- Seals the cap of a motor's connector box against coolant mist and oil, IP65, at up to 110 °C.
- It lies in a groove in the cap, 3 mm wide and 1.6 mm deep. The box's face opposite is flat and milled, and the two metal faces meet when the screws are tight.
- Datum: midway between the cap's two M3 screws, which are at y = ±19 mm.
- The groove's middle line runs at y = ±21.1 mm, from x = -32 to x = 52.6 mm. At each screw it steps in to y = ±15.1 mm between x = -3.9 and 3.9 mm, and so passes inside the screw. Its corners have a radius of 2.5 mm at the frame's four corners, 1.8 mm where a step leaves y = ±21.1 mm, and 3.5 mm where it reaches y = ±15.1 mm.
- The cap is fitted with its groove facing down, and dealers will open it again.
- 3,000 a year.

The groove gives the path; the section and the rubber are still to be chosen. I make the strip 2 mm thick, so it stands 0.4 mm out of the groove and is squeezed by a fifth when metal meets metal. The screws cannot crush it further.

It is 2 mm wide in the 3 mm groove. Rubber does not shrink in volume, so the squeezed strip spreads to about 2.5 mm and still has room.

The path has tight steps round the screws, where a cord would lift out of the corners. A closed frame cut from FKM sheet with a steel-rule die lies in them without strain and has no joint to leak. FKM stands the oil and the heat. An adhesive back keeps it in the cap while that is turned over.

The model, in build123d:

```python
"""Cap gasket."""

from build123d import *

CAP_SCREW_Y = 19
GASKET_W = 2
GASKET_T = 2


def rounded_outline(points):
    """A face from (x, y) or (x, y, corner radius)."""
    with BuildSketch() as outline:
        with BuildLine():
            FilletPolyline(*[p[:2] for p in points], radius=[p[2] if len(p) == 3 else 0 for p in points], close=True)
        make_face()
    return outline.sketch


def band_along(corners, width):
    """A closed strip whose middle line has those rounded corners."""
    middle = rounded_outline(corners)
    return offset(middle, width / 2, mode=Mode.PRIVATE) - offset(middle, -width / 2, mode=Mode.PRIVATE)


def both_sides(corners):
    return corners + [(x, -y, r) for x, y, r in corners[::-1]]


CAP_TRACK_X, CAP_TRACK_Y, CAP_DETOUR = (-32, 52.6), 21.1, 3.9
CAP_TRACK = both_sides([(CAP_TRACK_X[1], CAP_TRACK_Y, 2.5), (CAP_DETOUR, CAP_TRACK_Y, 1.8), (CAP_DETOUR, CAP_SCREW_Y - CAP_DETOUR, 3.5),
                        (-CAP_DETOUR, CAP_SCREW_Y - CAP_DETOUR, 3.5), (-CAP_DETOUR, CAP_TRACK_Y, 1.8), (CAP_TRACK_X[0], CAP_TRACK_Y, 2.5)])

with BuildPart() as gasket:
    extrude(band_along(CAP_TRACK, GASKET_W), GASKET_T, dir=(0, 0, 1))

result = gasket.part
```
